A robot vacuum carries a spinning lidar on its deck, and this fixed cap shields it. Measure heights from the floor and radii from the lidar's axis. The head has a radius of 28 mm, ends at 92 mm and looks out level at 85 mm, so it needs a clear band from 80 to 90 mm with as little in its way as possible. Its laser stands 12 mm to one side of the axis, and its 8 mm lens 10 mm to the other. The cap stands on the deck at 74 mm, round a hole of 30.5 mm radius. A bezel with a 71 mm hole clamps it from above at 75.6 mm; two of the bezel's bosses, 4.4 mm thick, stand 27 mm to either side and 27 mm ahead of the axis. A decorative disc, 64.8 mm across and 0.5 mm thick, is glued on top and must end at 96 mm. Furniture may push the top sideways with 100 N. We need 100,000 a year, in a copper colour.

The beam wants an open ring and the 100 N wants supports, so four posts at 90° join the roof to a rail below. Each is about 2.8 mm wide and 4.2 mm deep at beam height. The laser's ray runs 12 mm off the axis and meets it aslant, so each post stops the ray over some 8.4° of a turn, and the four over 34°. Elsewhere in the turn each post also shades up to 61% of the lens, which weakens the signal there. Shared evenly, 25 N bends a post over the 10 mm gap with 25 × 5 = 125 N mm. At the rail its section of 4.4 × 2.7 mm has 5.35 mm³, which gives 23 MPa, less than half the yield of PC-ABS. A brace outside each post adds to that.

It is injection moulded, then painted. The skirt's outer radius is 33.05 mm and the rail's inner one at least 33.6 mm, so the two mould halves meet in the gap and form the ring without slides. They slide on each other over 10 mm of height, and such a shut-off needs about 3° of taper, which these 0.55 mm give. A rail of 33.2 mm would leave only 0.15 mm, or 0.8°, and the halves would soon gall and let flash through. The posts' outer faces follow the same taper.

A 1.6 mm flange lies under the bezel and needs no screws of its own. Two notches in it fit round the bezel's bosses and stop the cap from turning. The roof is 1.8 mm thick and clears the head by 1.7 mm.

CAD program (build123d, mm):

```python
"""Turret cap."""

from build123d import *

WALL = 2.0
DRAFT = 0.6
SIDES = (1, -1)  # left, right
SMALL_BOSS = 4.8


def pair(*places):
    """Each place, and its twin on the right side."""
    return [(s * x, y) for x, y in places for s in SIDES]


DECK = 74
LIDAR = (0, -14)
BEZEL_Z = 75.6
CAP_R, CAP_TOP, CAP_SKIRT, RAIL_R, RAIL_TOP, CAP_POSTS, DISC_T = 33, 96, 90, 35.3, 80, 4, 0.5
BEZEL_SCREWS = pair((27, -41), (24, 32))
HEAD_R = 28
ACROSS = Plane.YZ  # outlines in (y, z), drawn along x
ALONG = Plane((0, 0, 0), (-1, 0, 0), (0, 1, 0))  # outlines in (-x, z), drawn along y


def poly(*points, r=0):
    turn = sum(a[0] * b[1] - b[0] * a[1] for a, b in zip(points, points[1:] + points[:1]))
    face = Face(Wire.make_polygon(points if turn > 0 else points[::-1]))
    return face.fillet_2d(r, face.vertices()) if r else face


def rect(x0, x1, y0, y1, r=0):
    return poly((x0, y0), (x1, y0), (x1, y1), (x0, y1), r=r)


def disc(d, at=(0, 0)):
    return Face(Wire.make_circle(d / 2, Plane((*at, 0))))


def discs(d, places):
    return [disc(d, at) for at in places]


def flipped(outline):
    return outline.mirror(Plane.YZ)


def prism(outlines, start, end, draft=DRAFT, along="z"):
    """Outlines drawn from start to end, their sides leaning in by the draft. Along x they are in (y, z), along y in (x, z)."""
    solids = []
    for outline in outlines if isinstance(outlines, list) else [outlines]:
        for face in (flipped(outline) if along == "y" else outline).faces():
            face = face if face.normal_at().Z > 0 else -face
            way = Vector(0, 0, abs(end - start))
            solid = Solid.extrude_taper(face, way, draft) if draft else Solid.extrude(face, way)
            solid = solid if end > start else solid.mirror(Plane.XY)
            solids.append({"x": ACROSS, "y": ALONG, "z": Plane.XY}[along].location * Pos(0, 0, start) * solid)
    return solids


def turned(*profile, at=(0, 0)):
    """A profile of (radius, height) turned about an upright axis."""
    return Pos(*at) * Rot(0, 0, 90) * Solid.revolve(Plane.XZ.location * poly(*profile), 360, Axis.Z)


def pocket(outlines, start, end, draft=DRAFT, along="z"):
    add(prism(outlines, start, end, draft, along), mode=Mode.SUBTRACT)


def pierce(outlines, start, end, along="z"):
    pocket(outlines, start, end, 0, along)


post = poly((HEAD_R + 0.9, CAP_TOP - WALL), (HEAD_R + 1.4, DECK), (CAP_R + 1, DECK), (CAP_R + 1, RAIL_TOP - 1), (CAP_R + 0.65, RAIL_TOP - 0.5), (CAP_R + 0.05, CAP_SKIRT), (CAP_R - 0.5, CAP_SKIRT + 1), (CAP_R - 0.5, CAP_TOP - WALL))
brace = poly((CAP_R - 1, RAIL_TOP - 1), (RAIL_R - 0.3, RAIL_TOP - 1), (CAP_R - 0.1, CAP_SKIRT + 1), (CAP_R - 1, CAP_SKIRT + 1))
drafted = lambda outline, width, root, tip: prism(outline, -2, 2, 0, "x")[0].intersect(*prism(rect(-width / 2, width / 2, HEAD_R, RAIL_R + 1), root, tip)).solids()[0]
post_parts = drafted(post, 3, CAP_TOP - WALL, DECK), drafted(brace, 2.4, RAIL_TOP - 1, CAP_SKIRT + 1)
with BuildPart() as cap:
    add(turned((0, CAP_TOP - DISC_T), (CAP_R - 0.5, CAP_TOP - DISC_T), (CAP_R - 0.25, CAP_TOP - 0.8), (CAP_R - 0.2, CAP_TOP - 2.8), (CAP_R, CAP_TOP - 3), (CAP_R + 0.05, CAP_SKIRT), (CAP_R - 1.8, CAP_SKIRT), (CAP_R - 1.9, CAP_TOP - DISC_T - 1.8), (0, CAP_TOP - DISC_T - 1.8)))
    add(turned((CAP_R + 0.7, DECK), (CAP_R + 0.6, RAIL_TOP - 0.4), (CAP_R + 1.1, RAIL_TOP), (RAIL_R - 0.7, RAIL_TOP), (RAIL_R - 0.1, RAIL_TOP - 0.6), (RAIL_R, BEZEL_Z), (RAIL_R + 2.5, BEZEL_Z), (RAIL_R + 2.5, DECK)))  # from skirt to rail the mould halves shut off at 3 degrees
    add([Rot(0, 0, 180 + 360 * k / CAP_POSTS) * part for part in post_parts for k in range(CAP_POSTS)])
    pierce(discs(SMALL_BOSS, [(x, y - LIDAR[1]) for x, y in BEZEL_SCREWS[:2]]), 70, 78)  # keyed by the bezel's bosses

result = cap.part
```
